A servo rotor of about 1 kg runs at 5000 rpm and has to be balanced in two planes, one at each end of its magnets. Something must be there from which weight can be taken without touching magnets or shaft. The steel shaft has a seat of 22.04 diameter at both places. The magnets lie on a steel core between diameters 32 and 38.5, with a band over them to 39, and end flush with the core. At the front, a shaft shoulder of 25 stands 3.5 from the core's end. The stator bore is 40, and the rotor is slid in through it. The rotor may run 80 K warmer than the shop. With one part at each end, 20,000 are needed a year.

I make it a plain ring, turned and reamed from 6061 tube. Aluminium drills easily, and it does not lead flux from one magnet's end to the next as steel would.

The outside is 37.5. This covers most of the magnets' end faces, yet stays below the 39 band, so the ring never touches the stator on the way in. The thickness of 3.5 fills the space up to the front shoulder. A flat-bottomed 4 mm hole, 3 deep at a radius of 15, removes 0.10 g, a correction of 1.5 g mm, and leaves 0.5 in front of the core and magnets.

The bore of 22 presses on the seat with 0.04. At 80 K aluminium outgrows steel by 0.02 on this diameter and half the grip goes, so the ring is also glued to the core. Edges have 0.3 chamfers.

The part in FreeCAD (millimetres):

```python
"""Balance ring."""

import FreeCAD as App
import Part
from FreeCAD import Vector

CORE_SEAT = 22
BALANCE_D, BALANCE_T = 37.5, 3.5


def half_section(points):
    """A face of (diameter, z) corners, to revolve about z."""
    corners = [Vector(d / 2, 0, z) for d, z in points]
    return Part.Face(Part.makePolygon(corners + corners[:1]))


def chamfered_ring(outside, bore, length, edge):
    return [
        (bore, edge),
        (bore + 2 * edge, 0),
        (outside - 2 * edge, 0),
        (outside, edge),
        (outside, length - edge),
        (outside - 2 * edge, length),
        (bore + 2 * edge, length),
        (bore, length - edge),
    ]


BALANCE_OUTLINE = chamfered_ring(BALANCE_D, CORE_SEAT, BALANCE_T, 0.3)

ring = half_section(BALANCE_OUTLINE).revolve(Vector(0, 0, 0), Vector(0, 0, 1), 360)

result = ring
Part.show(result)
```
